- Needed: 1,000,000 a year, one under each strut channel nut, to press the nut up against the channel's lips until it is bolted.
- Heights of the nut's flat underside above the channel floor: 20.7 to 21.8 mm at rest, 17.7 when pressed down by thumb.
- Force: at least 2 N at rest, so that a 40 g nut stays put in upright channel; at most 10 N when pressed.
- The nut turns clockwise, seen from above, by up to 79 degrees while the spring stands on the floor.
- A 9.5 mm bolt runs down the nut's axis, as far as the floor.
- Fixing: an upright slot in the nut's front side, 1.0 mm wide, centred 11.4 to the left of the axis, with its floor 8.7 in front of it. A punch closes it 7.0 above the underside; the nut is about 9 high there.
- Everything stays within the nut's 19.9 mm width.
- Indoors, some damp.

A soft, long spring suits this job, since the force should change little between rest and full press. Galvanised hard-drawn wire of 0.8 mm, wound to 18 mm outside, gives about 0.2 N/mm. From a free length of 35.7 mm that is about 3 N at rest and 3.6 N pressed. The 16.4 mm bore clears the bolt.

The coil has 3.5 open turns at 9.3 mm pitch and a flat foot of 300 degrees to stand on. It is left-handed, so drag at the foot winds it in as the nut turns.

At the top a straight leg leaves the coil as a tangent and bends up into a tang 7.6 mm high, past the point where the punch closes the slot. The leg runs 0.8 mm below the nut, which lets the bend, 1.2 mm inside radius, clear the slot's lower edge. A CNC former winds it all from one wire, tang first, and stress relief follows.

The part in CadQuery (millimetres):

```python
"""Spring. The nut's underside is z = 0, and the leg runs along x."""

from math import cos, radians, sin, sqrt
import cadquery as cq

WIRE = 0.8
COIL_OD = 18
COIL_R = (COIL_OD - WIRE) / 2
LEG_GAP = 0.8  # under the nut, so that the tang's bend clears the slot's edge
TURNS = [  # degrees and downward pitch, from the leg
    (180, -2 * LEG_GAP),  # rises to the nut
    (45, 0),  # bears on its underside
    (60, 4),
    (1275, 9.3),  # open turns
    (75, 6),  # closes up
    (300, 0),  # foot
]
TANG_X = -11.4
TANG_Y = -9.1
TANG_TOP = 7.6  # ends under the pinched metal
TANG_R = 1.6
LEG = sqrt(TANG_X**2 + TANG_Y**2 - COIL_R**2)  # tangent from the tang to the coil
LEG_Z = -LEG_GAP - WIRE / 2

step = 15
coil = [cq.Vector(0, -COIL_R, LEG_Z)]
for angle, pitch in TURNS:
    for _ in range(angle // step):
        a = radians(len(coil) * step)
        z = coil[-1].z - pitch * step / 360
        coil.append(cq.Vector(COIL_R * sin(a), -COIL_R * cos(a), z))
run_out = cq.Vector(0, 0, 1).cross(coil[-1]).normalized()
tip = cq.Vector(-LEG, -COIL_R, TANG_TOP)
bend_start = cq.Vector(-LEG, -COIL_R, LEG_Z + TANG_R)
bend_end = cq.Vector(-LEG + TANG_R, -COIL_R, LEG_Z)

path = cq.Wire.assembleEdges(
    [
        cq.Edge.makeLine(tip, bend_start),
        cq.Edge.makeTangentArc(bend_start, cq.Vector(0, 0, -1), bend_end),
        cq.Edge.makeLine(bend_end, coil[0]),
        cq.Edge.makeSpline(coil, tangents=[cq.Vector(1, 0, 0), run_out], scale=False),
    ]
)

result = (
    cq.Workplane("XY", origin=tip.toTuple())
    .circle(WIRE / 2)
    .sweep(path, transition="transformed")
)
```
